- **Purpose:** shut a 3.9 kg lithium battery into the chest of a walking robot, and shield it if the robot falls on its front.
- **Datum:** the middle of the bay's floor at the front face of the bay's frame; x sideways, z up, in mm.
- **Opening:** x −58.3 to 58.3, z 0 to 128.3. The battery's front is flush with the frame.
- **Frame:** flat, out to x ±80 and up to z 140, with M4 threads at x ±65, z 32 and 112.
- **In the way:** two lugs of the chest cover at x ±64 to ±80, from z 128 up, 3 mm ahead of the frame. Elsewhere 10 mm is free ahead of it.
- **Load:** the battery pushing forward at 5 g, 191 N.
- **Handling:** opened at every battery change, with a hex key.
- **Number:** two a year.

A flat plate is enough, since battery and frame are flush. I cut it by laser from 3 mm 6061-T6. Between the screws 191 N bends it by 191 × 130 / 8 = 3,100 N mm. On a section of 203 mm³ that is 15 MPa, so the thickness is there to shield the cells, not for strength.

The plate is 124 mm wide, which covers the opening by 3.7 mm at each side and stays 2 mm inside the chest's lugs. The threads lie further out, at x ±65. Four round lobes of 11 mm reach them, below the lugs, and give each M4 head a full seat. At the top it overlaps the frame by 7.7 mm.

The lower edge stops 0.5 mm above the floor's level. Screw heads end 7 mm ahead of the frame, within the 10 mm that is free.

CAD program (CadQuery, mm):

```python
"""Battery door, drawn where it stands in the robot: y points backward, and z up from the ground. The brief's datum is at x = 0, y = -122, z = 1068."""

import cadquery as cq

PLATE = 8

CLEARANCE = {2: 2.4, 2.5: 2.9, 2.9: 3.4, 3: 3.4, 4: 4.5, 5: 5.5, 6: 6.6}

SHELF_Z = 1060
BATTERY = (116, 140, 128)
BAY_Y, BAY_Z, BAY_TOP, DOOR_T = -122, SHELF_Z + PLATE, 1212, 3
DOOR_SCREWS = [(x, z) for x in (-65, 65) for z in (1100, 1180)]

half = BATTERY[0] / 2 + 4
bottom, top = BAY_Z + 0.5, BAY_TOP - 8

front_view = cq.Workplane("XZ", origin=(0, BAY_Y, 0))
ears = front_view.pushPoints(DOOR_SCREWS).circle(11 / 2).extrude(DOOR_T)
holes = front_view.pushPoints(DOOR_SCREWS).circle(CLEARANCE[4] / 2).extrude(DOOR_T)

door = (
    front_view.center(0, (bottom + top) / 2)
    .rect(2 * half, top - bottom)
    .extrude(DOOR_T)
    .edges("|Y")
    .fillet(3)
    .union(ears)
    .cut(holes)
)

result = door
```
